- Supports the upper end of a gear's steel pin in the plastic roof of a servo case, so that the pin does not work its hole wide.
- 40,000 a year, two in each servo.
- Datum: the roof's outer face, measured inward along the pin.
- Pin: hardened, 1.49 mm, ending 0.95 in. It does not turn, and must slide in when the roof is lowered over two such pins at once.
- The gear's hub, 2.3 mm across, ends 2.15 in and needs about 0.2 mm of end play below this part, which it may touch when it floats up.
- Roof: glass-filled nylon, with up to 5 mm across for the bush and the plastic round it.
- Sideways load up to 48 N, reversing.
- 0 to 60 °C, with grease about.

A reversing 48 N on a 1.49 mm pin would slowly hammer out a hole in nylon. A 3 mm brass bush doubles the width that bears on the plastic and so halves the pressure.

It is 1.1 mm long and sits from 0.85 to 1.95 below the roof's face. That leaves plastic over it and 0.2 mm to the gear's hub. The outside is 0.03 mm larger than its hole and knurled, so it stays put. The top edge has a 0.2 mm chamfer, as that end goes in first.

The bore is 1.5 mm, 0.01 over the pin: close enough to hold the gear's centre, free enough to slide. A 0.15 mm lead-in at both ends helps it find the pin. C360 turns quickly from rod, and at 40,000 a year such a plain shape runs off an automatic lathe.

The part in CadQuery (millimetres):

```python
"""Pin bush, standing on the end that faces the gear.

z = 0 lies 1.95 mm in from the roof's outer face, and +z points out towards that face.
The outside is knurled, 3 mm over the ridges; it is drawn here as a plain cylinder.
"""

import cadquery as cq

BORE_EDGE = 0.15
BORE = 1.5
BUSH_D = 3
BUSH_LENGTH = 1.1
BUSH_CHAMFER = 0.2


def bore_through(d, length, edge=BORE_EDGE):
    """A bore with a lead-in at each end."""
    return (
        cq.Workplane("XZ")
        .polyline([(0, 0), (d / 2 + edge, 0), (d / 2, edge), (d / 2, length - edge), (d / 2 + edge, length), (0, length)])
        .close()
        .revolve(360, (0, 0), (0, 1))
    )


result = (
    cq.Workplane("XY")
    .circle(BUSH_D / 2)
    .extrude(BUSH_LENGTH)
    .faces(">Z")
    .edges()
    .chamfer(BUSH_CHAMFER)
    .cut(bore_through(BORE, BUSH_LENGTH))
)
```
